A pipe crawler needs 120 of these stub axles a year; each carries a front wheel and takes in the drive for one side. Measured outward from the centre plane, a bevel gear sits at 28.5 to 40 mm and a spur gear with its hub at 40 to 51 mm, both with 15 mm bores and 5 mm keyways. Two bearings of 20 mm bore stand between 51 and 79 mm. Gears and bearings must be clamped together endwise from the inner end.

Two lip seals for a 25 mm shaft run at 81.5 to 91.5 mm, in grit and water, and are already in place when the axle is pushed in. The wheel seats at 98.5 mm, on an 18 mm bore with four M6 screws on a 36 mm circle. Peak torque is 15 N m at 30 rpm. The bevel gear's teeth then push sideways with 735 N at 32 mm, the spur gear's with up to 526 N at 45 mm in the same direction, and the tyre adds 211 N at 147 mm.

Seal lips and grit wear a soft shaft and water rusts a plain one, so this is stainless 420, turned, with the seal land hardened and ground.

The diameters climb outward, 15, 20, 25 and 48 mm, so seals and bearings go on from the thin end. A cone from 22.5 to 25 mm over 2.8 mm spreads the lips without cutting them. The shaft ends at 28.8 mm, 0.3 mm inside the bevel gear's face, so a screw and washer in its M6 thread clamp the gears and not the shaft.

The keyway is open at the end and stops at 50.6 mm, before the journal. Torsion in the 15 mm part is 16 × 15,000 / (π × 15³) = 23 MPa, before the keyway. Bending beside the inner bearing is (735 × 19 + 526 × 6) / 331 = 52 MPa. The 6.5 mm flange takes four M6 threads, and a 17.85 mm pilot centres the wheel.

The model, in build123d:

```python
"""Drive axle."""

import math
from build123d import *

RIGHT = (1, 0, 0)
UP = (0, 0, 1)
DOWN = (0, 0, -1)
ON_BASE = (Align.CENTER, Align.CENTER, Align.MIN)
HANGING = (Align.CENTER, Align.CENTER, Align.MAX)
PITCH = {3: 0.5, 4: 0.7, 5: 0.8, 6: 1, 8: 1.25}
TAP_DRILL = {3: 2.5, 4: 3.3, 5: 4.2, 6: 5, 8: 6.8}
LEAD_IN = 0.5


def sind(angle):
    return math.sin(math.radians(angle))


def cosd(angle):
    return math.cos(math.radians(angle))


def circle_of(diameter, count, start=45):
    return [(diameter / 2 * cosd(start + 360 * k / count), diameter / 2 * sind(start + 360 * k / count)) for k in range(count)]


WHEEL_X = 67.5
CORE_SEAT = 31
HUB_BORE = 18
WHEEL_PLAY = 0.15
HUB_HOLES = circle_of(36, 4)
AXLE_D, JOURNAL_D, JOURNAL_X, LAND_D = 15, 20.01, 51.5, 25  # k6 for the two ISO 15 bearings 6004
AXLE_FLANGE_D, AXLE_FLANGE_T, AXLE_PILOT_L, AXLE_SHORT = 48, 6.5, 8.5, 0.3
BEARING_W = 12
BEARING_GAP = 4
LAND_NOSE_D, LAND_CONE_L = 22.5, 2.8  # the lead-in of DIN 3760, 24 degrees
CARRIER_X = 51
OUTER_BEARING_X = CARRIER_X + BEARING_W + BEARING_GAP
LAND_X = OUTER_BEARING_X + BEARING_W
WHEEL_SEAT_X = WHEEL_X + CORE_SEAT
AXLE_FLANGE_X = WHEEL_SEAT_X - AXLE_FLANGE_T
KEY_W = 5
KEY_DEEP = 3
KEY_TO = 50.6
BEVEL_NOSE = 7
MOTOR_X = 21.5
BEVEL_X = MOTOR_X + BEVEL_NOSE


def facing(point, way, across=None):
    """A place whose z points along way."""
    return Plane(origin=tuple(point), z_dir=tuple(way), x_dir=across).location


def level(points, z):
    return [(x, y, z) for x, y in points]


def holes(points, way, d, depth):
    """Flat holes into the face that looks along way."""
    with Locations(*[facing(point, way) for point in points]):
        Cylinder(d / 2, depth, align=HANGING, mode=Mode.SUBTRACT)


def tapped(points, way, d, depth):
    """Blind threads, drilled two pitches deeper."""
    holes(points, way, d, depth)
    holes(points, way, TAP_DRILL[d], depth + 2 * PITCH[d])


def disc(d, z0, z1, mode=Mode.ADD):
    with Locations((0, 0, min(z0, z1))):
        Cylinder(d / 2, abs(z1 - z0), align=ON_BASE, mode=mode)


def prism(sketch, length, way=UP, mode=Mode.ADD):
    extrude(sketch, length, dir=way, mode=mode)


def rims(part, *circles):
    """The round edges about z that are given as (diameter, z)."""
    return [e for e in part.edges().filter_by(GeomType.CIRCLE)
            if any(abs(2 * e.radius - d) < 0.002 and (e.arc_center - Vector(0, 0, z)).length < 0.002 for d, z in circles)]


def key_outline(length):
    with BuildSketch(Plane.YZ.offset(AXLE_D / 2 - KEY_DEEP)) as sketch:
        with Locations((0, KEY_TO - length / 2)):
            SlotOverall(length, KEY_W, rotation=90)
    return sketch.sketch


washer = BEVEL_X

end, tip, seat, pilot = washer + AXLE_SHORT, WHEEL_SEAT_X + AXLE_PILOT_L, AXLE_D - 0.02, HUB_BORE - WHEEL_PLAY
with BuildPart() as axle:
    disc(seat, end, JOURNAL_X)
    disc(JOURNAL_D, JOURNAL_X, LAND_X)
    with Locations((0, 0, LAND_X)):
        Cone(LAND_NOSE_D / 2, LAND_D / 2, LAND_CONE_L, align=ON_BASE)
    disc(LAND_D, LAND_X + LAND_CONE_L, AXLE_FLANGE_X)
    disc(AXLE_FLANGE_D, AXLE_FLANGE_X, WHEEL_SEAT_X)
    disc(pilot, WHEEL_SEAT_X, tip)
    chamfer(rims(axle, (seat, end), (JOURNAL_D, JOURNAL_X), (AXLE_FLANGE_D, AXLE_FLANGE_X), (AXLE_FLANGE_D, WHEEL_SEAT_X), (pilot, tip)), LEAD_IN)
    prism(key_outline(KEY_TO), KEY_W, RIGHT, Mode.SUBTRACT)
    tapped([(0, 0, end)], DOWN, 6, 11.5)
    holes(level(HUB_HOLES, WHEEL_SEAT_X), UP, 6, AXLE_FLANGE_T)  # M6

result = axle.part
```
